The power transistors of a motor drive board must give their heat to the aluminium deck of the housing, whose face lies 20 mm below the board. This part bridges that gap through a soft pad on its top, 2.5 mm thick when free and to be squeezed to about 2 mm, with a conductivity of 5 W/m K. The deck offers two M3 threads 24 mm apart, a brake disc turns 8 mm to one side of their line, and the transistors cover a strip about 12 by 36 mm centred over the threads; the space is closed and dry, nothing but the pad presses on the part, and 3,000 are needed a year.

The pad sets the height: 20 mm less 2 mm leaves 18 mm. The block is 12 mm wide, so it stays 2 mm clear of the brake disc, and 36 mm long to cover the transistors.

Extruded 6063 flat bar conducts well and needs only sawing and drilling. With about 200 W/m K the block adds some 0.2 K/W. The squeezed pad adds 0.002 / (5 x 0.000375) = 1.1 K/W, so a costlier metal would gain little.

Two 3.4 mm holes take the M3 screws. Their 6 mm counterbores go 11 mm deep, which leaves 7 mm under the heads. A 12 mm screw then reaches 5 mm into the deck, and its head stays well below the pad.

The model, in FreeCAD:

```python
"""Heat block. It leads the bridges' heat from the board's underside into the housing."""

import FreeCAD as App
import Part
from FreeCAD import Vector

DOWN = Vector(0, 0, -1)
CLEARANCE = {2: 2.4, 3: 3.4, 4: 4.5, 5: 5.5, 6: 6.6, 8: 9}
COUNTERBORE = {2: 4.4, 3: 6, 4: 8, 5: 9.5, 6: 11, 8: 14}
HEAT_BLOCK = (12, 36, 18)
HEAT_SCREW_Y = 12

block = Part.makeBox(*HEAT_BLOCK, Vector(-HEAT_BLOCK[0] / 2, -HEAT_BLOCK[1] / 2, 0))
for y in (-HEAT_SCREW_Y, HEAT_SCREW_Y):
    mouth = Vector(0, y, HEAT_BLOCK[2])
    block = block.cut(Part.makeCylinder(CLEARANCE[3] / 2, HEAT_BLOCK[2], mouth, DOWN))
    block = block.cut(Part.makeCylinder(COUNTERBORE[3] / 2, 11, mouth, DOWN))

result = block
Part.show(result)
```
